- Outer shell of a robot arm's shoulder or elbow joint; it joins the drive to the next link, square to it. Six per robot, 180 a year.
- Datum: joint axis and joint line; heights along the axis. Angles run from the link, anticlockwise as seen from the rear cap.
- Drive unit: enters from the joint line. Its flange, 100 mm across, lies at 8.5 to 14.5 and has eight M4 × 14 screws on a 92 mm circle and a 3 mm dowel on the same circle, at 202.5°. An 84 mm pilot follows, then an 81 mm body up to 118.5. Its three motor leads, 1.8 mm thick, leave the body at height 84, 26° from the link. They are laid flat along it as it goes in, and then stand out to a radius of 49.
- Brake release: a screw in the body's side at height 100, 150° from the link. It must be in reach with the rear cap off.
- Rear cap: three M3 screws, 49.5 mm from the axis, at 0°, 139° and 221° from the link.
- Link: 110 mm across, centred at height 66, joint line 75 from the axis. Its 92 mm spigot has twelve radial M4 threads and a 3 mm dowel on the rear cap's side.
- Rubber band: 7.4 mm wide, centred on the link's joint line, on a step 1.5 mm deep. It covers the radial screws and the dowel.
- Load: 200 N m. Workshop dust.

A hollow T with thin walls suits a casting round one core. At 180 a year sand patterns pay and die-casting tools don't. The metal is A356; only the three mouths are machined, then it is painted.

The load hardly stresses the barrel. The branch opens it toward the link, so its two sides carry the load as webs, 200,000 / 92 = 2,200 N each. From the link's centre down to the ring that holds the drive is 66 − 28.5 = 37.5 mm, and a web 80 mm long and 4 mm thick bends at 2,200 × 37.5 × 6 / (4 × 80²) = 19 MPa. Even as cast, A356 yields at about 80. The 4 mm wall is there for the pour.

The rear rim slopes by 24°. Beside the link it stands at 129, above the branch's top at 121. Opposite, by the release screw, it drops to about 81 and leaves the screw at 100 free. A level rim couldn't do both.

The M4 screws go 8 mm into the casting, two diameters. A flute in the pilot bore lets the motor's leads pass. The socket wall is 9 mm, with the radial screws' heads sunk to leave 3.3 mm under them, so that they can draw it onto the spigot. A keyway open to the mouth takes the dowel.

The model, in CadQuery:

```python
"""Arm housing."""

import math
import cadquery as cq

LAND = (-3.7, 3.7)  # the step that a rubber band lies on
BAND = 1.5
KEYWAY_FLOOR = -3
NOTCH_CORNER = 3  # of the notch for a radial screw's head
FACE = 4.2  # front of a housing: 0.5 of running gap
FIT = 0.02
EDGE = 0.4  # lead-in chamfers

# the barrel
r, flare, wall, branch_z, cut_z, slant, blend = 55, 0.025, 4, 66, 103, 24, 6
post_r, posts = 49.5, (0, 139, 221)
gear_r, flange_r, flange, ring_end = 42, 50, (8.5, 14.5), 28.5
bolt, bolt_len, bolt_r, bolts = 4, 14, 46, 8

# the branch
branch_r, branch_length, branch_root = 55, 75, 48
radial, socket, seat, floor = 12, 9, 5.7, -6.5

POST_D = 8
BOSS_D = 10.2
BOSS_DEPTH = 12
CAST_FILLET = 2
THROAT = 9.5  # from a branch's full radius in to its hollow behind the socket; the wall there is 8.5, as the branch tapers
LEAD_ANGLE = 26
LEAD_WAY, LEAD_WAY_DEPTH = 12, 3  # the flute in a housing's bore that lets the leads pass as the drive unit goes in
GEAR_SLOT = 4  # depth of the radial slot for the drive unit's dowel
PIN_D = 3
DOWEL_FLOAT = 0.5  # play of the dowel each way along its slot; the pilot centres the drive unit, so the dowel only clocks it
PITCH = {3: 0.5, 4: 0.7}
CLEAR = 4.5  # for the radial M4 screws
SCREW_HEAD = 7  # ISO 4762
UP, DOWN = (0, 0, 1), (0, 0, -1)


def tan(degrees):
    return math.tan(math.radians(degrees))


def polar(r, degrees, z=0.0):
    return cq.Vector(r * math.cos(math.radians(degrees)), r * math.sin(math.radians(degrees)), z)


def turned(points, place=cq.Location()):
    """A round piece from its half section (radius, z)."""
    piece = cq.Workplane("XZ").polyline(points).close().revolve(360, (0, 0, 0), (0, 1, 0))
    return cq.Workplane(obj=piece.val().moved(place))


def rod(d, at, along, length):
    return cq.Solid.makeCylinder(d / 2, length, cq.Vector(at), cq.Vector(along))


def tapped(at, along, size, depth):
    lead = PITCH[size]
    core, end_depth = round(size - lead + 0.01, 1) / 2, depth + 3 * lead
    outline = [(0, 0), (size / 2, 0), (size / 2, depth), (core, depth), (core, end_depth), (0, end_depth + core / tan(59))]
    return turned(outline, cq.Location(cq.Plane(origin=at, normal=along)))


def barrel_r(z):
    return r + flare * (z - FACE)


def radius(p):
    return math.hypot(p.x, p.y)


# Where the cap's posts stand: each a little under the sloping rim
spots = [polar(post_r, a) for a in posts]
boss_tops = [cq.Vector(p.x, p.y, round(cut_z + (p.x - POST_D / 2) * tan(slant) - 1.5)) for p in spots]

# The frame of the joint or tube that a branch holds
end_plane = cq.Plane(origin=(branch_length, 0, branch_z), xDir=UP, normal=(1, 0, 0))
end = cq.Location(end_plane)

# Barrel and branch with their blend, before the ends are cut
top, shoulder = cut_z + r + 20, branch_length + LAND[0]
neck = [(0, 0), (branch_root, 0), (branch_r, shoulder), (branch_r, branch_length + LAND[1]), (0, branch_length + LAND[1])]
neck_place = cq.Location(cq.Plane(origin=(0, 0, branch_z), xDir=DOWN, normal=(1, 0, 0)))
skin = (
    turned([(0, FACE), (barrel_r(FACE), FACE), (barrel_r(top), top), (0, top)])
    .union(turned(neck, neck_place))
    .edges("%BSPLINE")
    .fillet(blend)
)

# The cored hollow; it runs past the three mouths
past = 1.0
mouth_r = branch_r - socket - 2.5
ramp, ledge = ring_end + 4, bolt_r + bolt + 1
throat = [
    (0, -branch_length),
    (branch_root - wall - 0.5, -branch_length),
    (branch_r - THROAT, -14),
    (mouth_r, floor - 4),
    (mouth_r, LAND[1] + past),
    (0, LAND[1] + past),
]
way = turned(throat, end).cut(rod(2 * ledge, (0, 0, 0), UP, ring_end + 1))
room = turned([
    (0, FACE - past),
    (gear_r, FACE - past),
    (gear_r, ring_end),
    (barrel_r(ramp) - wall - 3, ring_end + 0.5),
    (barrel_r(ramp) - wall, ramp),
    (barrel_r(top) - wall, top),
    (0, top),
]).union(way)

for p in boss_tops:  # bosses for the cap's screws, run out to the wall
    run_x, run_y = (math.copysign(15, v) * (abs(v) > 1) for v in (p.x, p.y))
    boss = (
        cq.Workplane("XY", origin=(p.x + run_x / 2, p.y + run_y / 2, p.z - BOSS_DEPTH))
        .rect(BOSS_D + abs(run_x), BOSS_D + abs(run_y))
        .extrude(BOSS_DEPTH + 40)
        .edges("|Z")
        .fillet(BOSS_D / 2 - 0.1)
    )
    room = room.cut(boss)


def boss_at_wall(e):
    p = e.positionAt(0.5)
    return abs(radius(p) - barrel_r(p.z) + wall) < 0.02 and abs(p.y) > 1 and any(
        radius(p - q) < 14 and -0.01 < p.z - q.z + BOSS_DEPTH < BOSS_DEPTH + 39 for q in boss_tops
    )


def under_ledge(e):
    on_ledge = all(abs(radius(e.positionAt(t)) - ledge) < 0.02 for t in (0.1, 0.5, 0.9))
    return on_ledge and e.positionAt(0.5).z < ring_end and e.Length() > 8


room = room.edges().filter(boss_at_wall).fillet(CAST_FILLET)
room = room.edges().filter(under_ledge).fillet(CAST_FILLET)

# The sloping rim
rim_plane = cq.Plane(origin=(0, 0, cut_z), xDir=(1, 0, tan(slant)), normal=(-tan(slant), 0, 1))
housing = skin.cut(room).cut(cq.Workplane(rim_plane).rect(400, 400).extrude(200))

# The drive unit's seat, with the flute for the leads
seat_r = flange_r + 0.5
housing = housing.cut(turned([
    (0, FACE),
    (seat_r + EDGE, FACE),
    (seat_r, FACE + EDGE),
    (seat_r, flange[1]),
    (gear_r + EDGE, flange[1]),
    (gear_r, flange[1] + EDGE),
    (gear_r, flange[1] + 2),
    (0, flange[1] + 2),
]))
lead_way = polar(gear_r + LEAD_WAY_DEPTH - LEAD_WAY / 2, LEAD_ANGLE, flange[1])
housing = housing.cut(rod(LEAD_WAY, lead_way, UP, ring_end - flange[1] + 1))

# What is machined away at a cast socket: the band's step, the bore and the notches
band_r, bore, lip = branch_r - BAND, branch_r - socket, LAND[1] + 1
step = [(branch_r + 3, LAND[0]), (band_r, LAND[0]), (band_r, LAND[1] - EDGE), (band_r - EDGE - 1, lip), (branch_r + 3, lip)]
mouth = [(0, lip), (bore + EDGE + 1, lip), (bore, LAND[1] - EDGE), (bore, floor), (0, floor)]
housing = housing.cut(turned(step, end)).cut(turned(mouth, end))

# Room for the heads of the radial screws, and the keyway with its lead-in; all lie under the band
notches = (
    cq.Workplane(end_plane)
    .workplane(offset=LAND[0])
    .polarArray(branch_r - seat + 4, 180 / radial, 360, radial)
    .rect(8, SCREW_HEAD + 2 * NOTCH_CORNER + 0.5)
    .extrude(LAND[1] - LAND[0] + 1)
    .edges("|X")
    .fillet(NOTCH_CORNER)
)
half = PIN_D / 2 + FIT
flank = [(half, KEYWAY_FLOOR), (half, LAND[1] - EDGE), (half + EDGE + 1, lip)]
keyway = (
    cq.Workplane("YZ", origin=(bore - 1, 0, 0))
    .polyline(flank + [(-y, z) for y, z in flank[::-1]])
    .close()
    .extrude(socket + 1)
)
housing = housing.cut(notches).cut(cq.Workplane(obj=keyway.val().moved(end)))

# The cap's posts and their screws
for p in boss_tops:
    housing = housing.cut(rod(POST_D + 0.4, p, UP, 20)).cut(tapped(p, DOWN, 3, 7))

# The dowel clocks the drive unit in its housing, between two of its screws
dowel_angle = 180 + 180 / bolts
dowel_slot = (
    cq.Workplane("XY", origin=polar(bolt_r, dowel_angle, flange[1]).toTuple())
    .slot2D(2 * DOWEL_FLOAT + PIN_D + FIT, PIN_D + FIT, dowel_angle)
    .extrude(GEAR_SLOT)
)
housing = housing.cut(dowel_slot)

for k in range(bolts):
    at = polar(bolt_r, 360 * k / bolts, flange[1])
    housing = housing.cut(tapped(at, UP, bolt, bolt_len - (flange[1] - flange[0]) + 1.3))

for k in range(radial):
    a = (180 + 360 * k) / radial
    hole = rod(CLEAR, polar(branch_r - seat, a), polar(-1, a), socket - seat + 0.5)
    housing = housing.cut(cq.Workplane(obj=hole.moved(end)))

result = housing
```
